We need a panel for one side of a triangular aluminium robot body, 245 mm wide along a side and 185 mm high, with 22 mm corner radii, to keep fingers out and let cooling air through. It carries no structure. Datum: the side's middle at half height, x along, z up.

The panel lies on flat bracing, 82 mm from the body's axis. Fixings: M2 in the frames at (±32, ±87) and (±70, ±87), 2 mm behind the bracing's face; M3 in the corner blocks at (±85, ±31.5), 8 mm behind; M2 in the bracing at (0, -25) and (87, -71). M3 button heads stand proud at (0, ±87), (±13, ±87), (±93, ±87) and (±74, ±25), M2 heads at (±43, 49) and (±43, -14).

Legs swing out at both ends, reaching in to x = ±69 within z = ±27.5, and to ±55 within ±11. A 5 mm lead leaves at (-91, -40), in an 8 mm clip with a 10.4 mm tie that stands through the panel, and can't be threaded. A 3 mm lamp sits at (15, -22). Two camera markers with 9 mm feet are glued on: at (-44, 9) and (80, 42) on one side of the body, at (0, 42) and (30, -45) on another. Nylon rails overhang the panel's edges at z = ±92.5; round the corners, from x = ±97.6, their skirts reach in to z = ±84.5. The next sides' panels meet this one at the middle of each corner. The panel must come off with the legs on. Temperature: 20 to 70 °C. Four a year.

A panel with hundreds of openings and wrapped ends, four times a year, suits sintered PA12. It is 2 mm thick and wraps half way round both corners. Honeycomb cells 7.2 mm across flats stand at 8.6 mm pitch, which leaves 1.4 mm webs. The panel stays solid round screws, openings and markers, in a 36 mm strip up its middle, and over the middle of its lower third, where it is 2.8 mm thick.

Warm nylon is the main problem: by 70 °C it grows about 0.6% more than the body. I make the bracing's screw at (0, -25) the fixed point and give every other screw a slot that points at it. The farthest is 132 mm away and needs 0.8 mm; its 3.6 mm slot gives an M2 screw 0.8 mm each way.

Bosses 2 and 8 mm long reach back to the frames and corner blocks. Holes 6.6 and 5 mm wide clear the other screws' heads, so the bracing stays tight when the panel comes off. Round ones would jam: at (±93, 87), 146 mm from the fixed point, the panel moves 0.87 mm, and a 6.6 mm hole leaves 0.45 mm beside the head. I make them 0.6 mm longer toward the fixed point, which gives 1.05 mm. The four at (±74, ±25) run out into the legs' windows; they move up to 0.54 mm, and are 7.2 mm wide, which gives 0.75 mm. The lead's 12.5 mm hole is open above into the leg's window, so the panel lifts away past it.

The edges need room too. By 70 °C the top edge grows 0.7 mm and the bottom edge 0.4 mm, so a gap of 0.3 mm would close; I leave 0.8 mm under both rails and their skirts. Sideways the skirts, which are nylon too, move out with the panel. Each wrapped end grows 0.43 mm toward the middle of its corner, and stops 0.56 mm short of it.

The part in build123d (millimetres):

```python
"""Side cover. The origin lies on the body's axis at half height, not on the side: the panel's back is at y = -82, and it looks toward -y.
With service = True the program makes another side's panel, which has a stop button; those branches are idle here."""

import math
from collections import namedtuple
from build123d import *

SIDE, HEIGHT, CORNER_R = 245, 185, 22
YAW_R = 109
THIRDS = (0, 120, 240)  # front, back right and back left side
SIN30, COS30 = 0.5, math.cos(math.radians(30))
HALF_SIDE = SIDE / 2 - CORNER_R  # half the straight part of a side
CORNER_C = HALF_SIDE / COS30  # centre of the body to the centre of a corner's radius
FACE = CORNER_C * SIN30 + CORNER_R  # centre of the body to a side of the frame
TOP = HEIGHT / 2
YAW_ALONG, YAW_DEEP = YAW_R * COS30, FACE - YAW_R * SIN30  # the yaw axis along a side, and behind it
FRAME_T = 11
EDGE_Z = 87  # the rows of screws in the frames
STRUT_GAP, LATTICE_END, COVER_SCREW_X = 13, 93, (32, 70)
HIP_SCREW_X, HIP_SCREW_Z, ARM_SCREW_X, ARM_SCREW_Z = 74, 25, 85, 31.5
LATTICE_T = 2
STRUT_SCREW, LATTICE_SCREW = (0, -25), (87, -71)  # these two steady a cover
WINDOW_T, WINDOW_Z, WINDOW_R = 25, 27.5, 20  # the opening that a hip swings in
NOTCH_X = 53
NOTCH_Z = 11
NOTCH_R = 4
DRIVER_X = 43
DRIVER_Z = (49, -14)
COVER_T, COVER_GAP, PLATE_X, PLATE_TOP, PLATE_T, STRIP_X = 2, 0.3, 74, -29, 0.8, 14
COVER_WINDOW_T = WINDOW_T + 1.5  # a hip meets its bumper before the cover
CELL_PITCH, CELL_FLATS = 8.6, 7.2  # honeycomb
EDGE_GAP = 0.8  # to the rails and their skirts: by 70 C the top edge grows 0.7
COVER_Z, COVER_IN = TOP - EDGE_GAP, FACE + LATTICE_T
COVER_OUT = COVER_IN + COVER_T
WRAP_R = 2 * COVER_OUT - (CORNER_C + CORNER_R + COVER_GAP + COVER_T)  # the corners hug the frames, so that a thigh passes them at full pitch
WRAP_C = 2 * (COVER_OUT - WRAP_R)
WRAP_HALF = WRAP_C * COS30
HEAD_ROOM = {2: 5, 3: 6.6}  # a cover's holes round the heads of the screws that hold the lattices and the controller
HEAD_GROWTH = 0.6  # by which these holes are longer, so that the warm cover doesn't jam on the heads
GROWTH_SLOT = {2: (3.6, 2.3), 3: (4.3, 3.4), 4: (5.8, 4.4)}  # under the screws' heads: from 20 to 70 C nylon grows 0.6% more than the frame
GUIDE_AT = (-4, 25, -40)
GUIDE_NOTCH = (-3, 12.5, (-4.5, 3.5))  # in the cover: the middle and the size of a hole, and the sides of the slot above it
RAIL_SKIRT = 8
MARKERS = dict(zip(THIRDS, (((-44, 9), (80, 42)), ((0, 42), (30, -45)), ((34, 62), (34, -38)))))
LAMP_AT, GAUGE_AT, GAUGE_SCREWS, SIDE_BRACKET_Z = (15, -22), (22, 41), 14, -40
STOP_AT = (0, 15)
STOP_BOX = 26
STOP_BOX_H = 15
SERVICE_SLOT, SERVICE_SLOT_AT = (49, 3), (31.5, -54)
BRACKET_SCREWS = 16
BOSS_FLAT = 19.5
Bore = namedtuple("Bore", "at way d depth tap threaded sink", defaults=(0, 0, 0))


def polar(r, angle, z=0):
    return (r * math.cos(math.radians(angle)), r * math.sin(math.radians(angle)), z)


def turn(angle, point):
    return tuple(Vector(point).rotate(Axis.Z, angle))


def drill(holes):
    """Cuts a list of holes into the part that is being built."""
    cutters = []
    for h in holes:
        wide, start = (h.tap or h.d) / 2, Plane(h.at, z_dir=h.way)
        mouth = [(h.sink / 2, 0), (wide, h.sink / 2 - wide)] if h.sink else [(wide, 0)]
        step = [(wide, h.threaded), (h.d / 2, h.threaded)] if 0 < h.threaded < h.depth else []
        side = [(0, 0), *mouth, *step, (h.d / 2 if step else wide, h.depth), (0, h.depth)]
        cutters.append(start * Solid.revolve(Face(Wire.make_polygon([(r, 0, z) for r, z in side])), 360, Axis.Z))
    add(cutters, mode=Mode.SUBTRACT)


def outline(points, plane=Plane.XY, radius=0):
    with BuildSketch(plane) as sketch:
        Polygon(*points, align=None)
        if radius:
            fillet(sketch.vertices(), radius)
    return sketch.sketch


def triangle(to_side, radius, z=0):
    """The body's plan: three sides at this distance from the centre, with round corners."""
    return outline([polar(2 * to_side, a)[:2] for a in (90, 210, 330)], Plane.XY.offset(z), radius)


def honeycomb(columns, rows):
    """Centres of cells that stand in upright columns, one of them on the middle line."""
    return [(i * CELL_PITCH * COS30, (j + i % 2 / 2) * CELL_PITCH) for i in range(-columns, columns + 1) for j in range(-rows, rows + 1)]


def perforate(places):
    """Cuts a honeycomb cell at each place into the part that is being built."""
    cell = Face(Wire.make_polygon([polar(CELL_FLATS / 2 / COS30, a, -COVER_T - 0.5) for a in range(0, 360, 60)]))
    with Locations(places):
        add(Solid.extrude(cell, (0, 0, 2 * COVER_T + 1)), mode=Mode.SUBTRACT, clean=False)


def both(xs):
    return [s * x for x in xs for s in (-1, 1)]


def window(depth):
    """The opening for a hip at the +x end of a side; it reaches this far past the yaw axis."""
    with BuildSketch() as sketch:
        with Locations((YAW_ALONG - depth + 40, 0)):
            RectangleRounded(80, 2 * WINDOW_Z, WINDOW_R)
    return sketch.sketch


HIP_SIDE_SCREWS = [(x, z) for x in both([HIP_SCREW_X]) for z in both([HIP_SCREW_Z])]
BRACING_SCREWS = [(x, z) for x in (0, *both((STRUT_GAP, LATTICE_END))) for z in both([EDGE_Z])] + HIP_SIDE_SCREWS
ARM_SCREWS = [(x, z) for x in both([ARM_SCREW_X]) for z in both([ARM_SCREW_Z])]
EDGE_SCREWS = [(x, z) for x in both(COVER_SCREW_X) for z in both([EDGE_Z])]
DRIVER_SCREWS = [(x, z) for x in both([DRIVER_X]) for z in DRIVER_Z]
SIDE_BRACKET_SCREWS = [(x, SIDE_BRACKET_Z) for x in both([BRACKET_SCREWS])]
GAUGE_HOLES = [(GAUGE_AT[0] + x, GAUGE_AT[1]) for x in both([GAUGE_SCREWS])]
GAUGE_LAMPS = [-9, -4.5, 0, 4.5, 9]


def round_corner(s, z):
    """A plane on the outside of a side cover, s along it from the middle and round the corner; its normal points out."""
    angle = math.copysign(math.degrees(max(abs(s) - WRAP_HALF, 0) / WRAP_R), s)
    centre = Vector(max(-WRAP_HALF, min(WRAP_HALF, s)), WRAP_R - COVER_OUT, z)
    out = Vector(turn(angle, (0, -1, 0)))
    return Plane(centre + out * WRAP_R, x_dir=turn(angle, (1, 0, 0)), z_dir=out)


service = False

markers = MARKERS[THIRDS[2]] if service else MARKERS[THIRDS[0]] + MARKERS[THIRDS[1]]
solid = [(*p, 7) for p in (*ARM_SCREWS, LATTICE_SCREW)] + [(*p, 8.4) for p in (*BRACING_SCREWS, *DRIVER_SCREWS, *markers)]
notch, notch_d = (-YAW_ALONG - GUIDE_NOTCH[0], GUIDE_AT[2]), GUIDE_NOTCH[1]
slot_x, slot_w = -YAW_ALONG - sum(GUIDE_NOTCH[2]) / 2, GUIDE_NOTCH[2][1] - GUIDE_NOTCH[2][0]
solid += [(GAUGE_AT[0] + x, GAUGE_AT[1], 9) for x in range(-GAUGE_SCREWS, GAUGE_SCREWS + 1, 4)] if service else [(*LAMP_AT, 7)]
reach, rim = WRAP_HALF + WRAP_R * math.pi / 3 - 5, CELL_FLATS / 2 + 1.5

def is_open(s, z):
    from_window = math.hypot(max(YAW_ALONG - COVER_WINDOW_T + WINDOW_R - abs(s), 0), max(abs(z) - WINDOW_Z + WINDOW_R, 0)) - WINDOW_R
    from_window = min(from_window, math.hypot(abs(s) - YAW_ALONG + WINDOW_T - 12.5, z) - 18, math.hypot(max(NOTCH_X - abs(s), 0), max(abs(z) - NOTCH_Z, 0)))
    from_window = min(from_window, math.dist((s, z), notch) - notch_d / 2, math.hypot(max(abs(s - slot_x) - slot_w / 2 - 1, 0), max(notch[1] - z, z, 0)))
    on_plate = abs(s) < PLATE_X + rim and z < PLATE_TOP + rim
    return (STRIP_X + 4 < abs(s) < reach and abs(z) < TOP - FRAME_T - 2 and from_window > rim and not on_plate
            and all(math.hypot(s - x, z - y) > r for x, y, r in solid))

with BuildPart() as cover:
    extrude(triangle(COVER_OUT, WRAP_R), COVER_Z, both=True)
    extrude(triangle(COVER_IN, WRAP_R - COVER_T), COVER_Z, both=True, mode=Mode.SUBTRACT)
    # each end stops 0.56 short of its corner's middle, and grows 0.43
    extrude(outline([(0, -0.65), (-260 * COS30, -130.65), (260 * COS30, -130.65)]), COVER_Z, both=True, mode=Mode.INTERSECT)
    front, back = Plane.XZ.offset(COVER_OUT), Plane.XZ.offset(COVER_IN)
    with BuildSketch(front):  # the raised plate of the lower third
        with Locations((0, (PLATE_TOP - 1 - EDGE_Z + 5) / 2)):
            RectangleRounded(2 * PLATE_X, PLATE_TOP - 1 + EDGE_Z - 5, 3)
    extrude(amount=PLATE_T)
    for places, d, length in ((EDGE_SCREWS, 6, LATTICE_T), (ARM_SCREWS, 6, LATTICE_T + YAW_DEEP - BOSS_FLAT), (SIDE_BRACKET_SCREWS if service else [], 7, 5)):
        if places:
            with BuildSketch(back):
                with Locations(places):
                    Circle(d / 2)
            extrude(amount=-length)
    if service:  # a hollow box that keeps the stop button clear of the strut
        for size, height, mode in ((STOP_BOX, STOP_BOX_H, Mode.ADD), (STOP_BOX - 2 * COVER_T, STOP_BOX_H - COVER_T, Mode.SUBTRACT)):
            with BuildSketch(back):
                with Locations(STOP_AT):
                    RectangleRounded(size, size, size / 2 - 10)
            extrude(amount=COVER_T + height, mode=mode)
    for side in (Plane.XZ, Plane.XZ.rotated((0, 0, 180))):
        with BuildSketch(side):
            add(window(COVER_WINDOW_T))
            with Locations((YAW_ALONG - WINDOW_T + 12.5, 0)):  # room for the hip's boss at full yaw
                Circle(18)
            with Locations((NOTCH_X + 10, 0)):
                RectangleRounded(20, 2 * NOTCH_Z, NOTCH_R)
            for s in (1, -1):  # these two heads lie at the opening's edge
                SlotCenterPoint((HIP_SCREW_X + 2, s * (HIP_SCREW_Z - 2)), (HIP_SCREW_X, s * HIP_SCREW_Z), HEAD_ROOM[3] + HEAD_GROWTH)
            with Locations([(WRAP_HALF - COVER_GAP + 20, z) for z in both([TOP])]):  # it stops short of the rails' skirts
                Rectangle(40, 2 * (RAIL_SKIRT + EDGE_GAP))
        extrude(amount=2 * FACE, both=True, mode=Mode.SUBTRACT)
    with BuildSketch(Plane.XZ):
        with Locations(notch):
            Circle(notch_d / 2)
        with Locations((slot_x, notch[1] / 2)):  # open above, so that the knee's lead needn't be threaded
            Rectangle(slot_w, -notch[1])
        if service:
            with Locations([(x, SERVICE_SLOT_AT[1]) for x in both(SERVICE_SLOT_AT[:1])]):
                SlotOverall(*SERVICE_SLOT)
    extrude(amount=2 * FACE, mode=Mode.SUBTRACT)
    with BuildSketch(front):  # the strut's screw is the cover's fixed point, and the slots of the others point at it
        for size, places in ((2, (*EDGE_SCREWS, LATTICE_SCREW)), (3, ARM_SCREWS)):
            for x, z in places:
                with Locations((x, z)):
                    SlotOverall(*GROWTH_SLOT[size], rotation=math.degrees(math.atan2(z - STRUT_SCREW[1], x - STRUT_SCREW[0])))
        for size, places in ((3, [p for p in BRACING_SCREWS if p not in HIP_SIDE_SCREWS]), (2, DRIVER_SCREWS)):  # the heads' holes are longer toward it
            for x, z in places:
                angle = math.degrees(math.atan2(z - STRUT_SCREW[1], x - STRUT_SCREW[0]))
                dx, dz, _ = polar(HEAD_GROWTH / 2, angle)
                with Locations((x - dx, z - dz)):
                    SlotOverall(HEAD_ROOM[size] + HEAD_GROWTH, HEAD_ROOM[size], rotation=angle)
    extrude(amount=-11, mode=Mode.SUBTRACT)
    holes = [(STRUT_SCREW, 2.3)]
    if service:
        holes += [(STOP_AT, 16.3), *[(p, 2.3) for p in SIDE_BRACKET_SCREWS + GAUGE_HOLES], *[((GAUGE_AT[0] + x, GAUGE_AT[1]), 3.4) for x in GAUGE_LAMPS]]
    else:
        holes += [(LAMP_AT, 3.1)]
    drill([Bore((x, -COVER_OUT - STOP_BOX_H, z), (0, 1, 0), d, STOP_BOX_H + 11) for (x, z), d in holes])
    perforate([round_corner(s, z) for s, z in honeycomb(17, 10) if is_open(s, z)])

result = cover.part
```
